The backbone of a spinning satellite is an aluminium tube, 430 mm outside with a 2 mm wall. Design the ring that ends it at the top. Heights are from the tube's upper edge.

- A 3 mm sheet dish lies on the ring, with its underside at 32 mm. It is flat outside radius 209 mm and dips into the tube inside that.
- The dish has eight 5.5 mm holes on a 470 mm circle, the first at 22.5 degrees; four 10.5 mm holes at radius 232 mm, at 0, 90, 180 and 270 degrees; and two 6.1 mm holes at the same radius, at 45 and 225 degrees, which locate it.
- Four upright panels, 25 mm thick, stand round the tube at 0, 90, 180 and 270 degrees. From radius 220 to 305 mm their top edges are at 15 mm, and the ring must clear them.
- The finished satellite, up to 320 kg, is lifted by M10 eye bolts through the four holes. Two may carry it all.
- The seat must stay flat and square to the tube.
- Launch vibration, vacuum. One piece.

A weld would pull the seat out of true, so this ring is turned from a forged ring of 6061 and then bonded and riveted into the tube.

Its spigot reaches 25 mm down, with 0.2 mm for glue. The wall there is 3.8 mm; with glue and tube that makes a 6 mm grip for sixteen 4 mm rivets. If the glue failed, 3.1 kN over sixteen rivets would be 16 MPa in each.

The flange is 496 mm across and 16 mm thick, which sets the length of the M10 threads. Its underside, at 16 mm, clears the upright panels by 1 mm. Two eye bolts sharing 320 kg pull with 1.6 kN each; over roughly 250 mm² of thread that is about 6 MPa. The eight M5 threads for the dish go through the same flange. Two reamed holes take pressed 6 mm dowels, so the dish returns to the same place. It would also fit half a turn round, so ring and dish are both marked at the 45 degree dowel. The bore is 418 mm with its upper edge broken, clear of the sheet where it starts to dip.

The model, in CadQuery:

```python
"""Upper ring. The satellite is hoisted by its flange, and two dowels place the dish on it; z = 0 is the tube's upper edge."""

import math
import cadquery as cq

RIVET_D = 4
TUBE_R = 215
SHELL_T = 2
RING_BORE_R = 209
RING_FLANGE_R = 248
RING_SPIGOT = 25
RING_BOND = 0.2
SHELL_TOP, RING_SCREW_R, RING_SCREWS, RIVETS, RIVET_EDGE = 1140, 235, 8, 16, 16
HOIST_FLANGE_T, HOIST_R, HOIST_THREAD, DOWEL_AZIMUTH = 16, 232, 10, 45  # four threads for DIN 580 M10 eye bolts
CONE_T = 3
PANEL = 25
TOP = 1200
CEILING = TOP - PANEL
PEG_D = 6
PEG_SEAT = PEG_D - 0.02


def sin(degrees):
    return math.sin(math.radians(degrees))


def cos(degrees):
    return math.cos(math.radians(degrees))


def polar(r, azimuth):
    return r * cos(azimuth), r * sin(azimuth)


def circle_of(r, count, start=0):
    return [polar(r, start + 360 * k / count) for k in range(count)]


RING_HOLES = circle_of(RING_SCREW_R, RING_SCREWS, 180 / RING_SCREWS)
HOIST_HOLES, DOWEL_HOLES = circle_of(HOIST_R, 4), circle_of(HOIST_R, 2, DOWEL_AZIMUTH)
SPIGOT_R = TUBE_R - SHELL_T - RING_BOND
RIVET_AZIMUTHS = [(k + 0.5) * 360 / RIVETS for k in range(RIVETS)]
RIVET_HOLE = RIVET_D + 0.1

top = CEILING - CONE_T - SHELL_TOP
upper = (
    cq.Workplane("XZ")
    .polyline([
        (RING_BORE_R, -RING_SPIGOT),
        (SPIGOT_R - 1, -RING_SPIGOT),
        (SPIGOT_R, -RING_SPIGOT + 1),
        (SPIGOT_R, 0),
        (TUBE_R, 0),
        (TUBE_R, top - HOIST_FLANGE_T),
        (RING_FLANGE_R, top - HOIST_FLANGE_T),
        (RING_FLANGE_R, top),
        (RING_BORE_R + 1, top),
        (RING_BORE_R, top - 1),
    ])
    .close()
    .revolve(360, (0, 0), (0, 1))
)

for points, d in ((RING_HOLES, 5), (HOIST_HOLES, HOIST_THREAD), (DOWEL_HOLES, PEG_SEAT)):
    upper = (
        upper.faces(">Z")
        .workplane(origin=(0, 0, top))
        .pushPoints(points)
        .hole(d, HOIST_FLANGE_T)
    )

# Radial holes through the spigot's wall.
rivet = cq.Workplane("YZ", origin=(TUBE_R + 1, 0, -RIVET_EDGE)).circle(RIVET_HOLE / 2).extrude(-10)
for azimuth in RIVET_AZIMUTHS:
    upper = upper.cut(rivet.rotate((0, 0, 0), (0, 0, 1), azimuth))

result = upper
```
